The drone's tank is weighed by load cells, and the two front ones must sit level on side beams that fall 18.85° toward the rear. Design the piece between beam and cell. Take as datum the point on the beam's top, on its centre line, under the middle of the cell. The beam is 25 mm wide and has two M4 threads in its 5 mm top wall, 27 mm up and 27 mm down the slope. The cell's underside is level, 20 mm above the datum. Its base is 46 mm across the beam, 32 mm along it and 8 mm thick, with two 4.5 mm holes 16 mm either side of the middle, across the beam. Each cell carries 150 N in hover and 270 N in a hard pull-up. Spray and washing reach it. Yearly need: 40,000.

Every face that matters, the sloping feet and the level deck, can be drawn in one side view. So the pad is an extruded 6061-T6 section, sawn to 50 mm and drilled, and the slope costs no milling. It is anodised against the spray.

The deck is 32 mm long and 5 mm thick, with two M4 threads tapped through for the cell. It stands on two 3 mm walls, 26 mm apart inside. With 270 N in the middle, where the two threads leave 42 mm of its 50 mm width, it bends to 270 × 26 / 4 / 175 mm³ = 10 MPa.

The feet are 3 mm thick and reach 32 mm each way, which leaves the beam screws outside the deck. Those screws stand square to the slope, so the uphill one leans toward the cell and must be tightened before it goes on. The 50 mm length overhangs the beam on both sides, because the cell's base is 46 mm wide.

CAD program (CadQuery, mm):

```python
"""Front cell pad."""

import math
import cadquery as cq

# sign, y, z, tilt
FRONT = (-1, -360, 635, 8)
REAR = (1, 320, 451, 11)
TONGUE_Y = -48
CELL_SCREW_PITCH = 32
PAD_H, PAD_L, PAD_SCREW_PITCH = 20, 50, 54


def tan(angle):
    return math.tan(math.radians(angle))


def beam_end(end):
    sign, y, z, tilt = end
    reach, angle = sign * TONGUE_Y, math.radians(tilt)
    return y + reach * math.cos(angle), z + reach * math.sin(angle)


BEAM_ENDS = [beam_end(end) for end in (FRONT, REAR)]
BEAM_SLOPE = math.degrees(math.atan2(BEAM_ENDS[0][1] - BEAM_ENDS[1][1], BEAM_ENDS[1][0] - BEAM_ENDS[0][0]))
PAD_SCREWS = [(0, y * PAD_SCREW_PITCH / 2) for y in (-1, 1)]


def pad_section(slope):
    """A level deck on two feet that stand on a sloping beam."""
    def foot(y, up=0):
        return y, y * tan(slope) + up / math.cos(math.radians(slope))
    return [foot(-32), foot(-13), (-13, PAD_H - 5), (13, PAD_H - 5), foot(13), foot(32), foot(32, 3), foot(16, 3), (16, PAD_H), (-16, PAD_H), foot(-16, 3), foot(-32, 3)]


CELL_SCREWS = [(x * CELL_SCREW_PITCH / 2, 0) for x in (-1, 1)]
slope = -BEAM_SLOPE

wedge = (
    cq.Workplane("YZ")
    .polyline(pad_section(slope))
    .close()
    .extrude(PAD_L / 2, both=True)
    .edges("|X")
    .fillet(0.6)
)

# Screw holes square to the sloping feet
beam_normal = (0, -math.sin(math.radians(slope)), math.cos(math.radians(slope)))
beam_plane = cq.Plane(origin=(0, 0, 0), xDir=(1, 0, 0), normal=beam_normal)
wedge = (
    wedge.copyWorkplane(cq.Workplane(beam_plane).workplane(offset=3))
    .pushPoints(PAD_SCREWS)
    .hole(4.5)
)

# Tapped holes through the deck
wedge = (
    wedge.copyWorkplane(cq.Workplane("XY", origin=(0, 0, PAD_H)))
    .pushPoints(CELL_SCREWS)
    .hole(4)
)

result = wedge
```
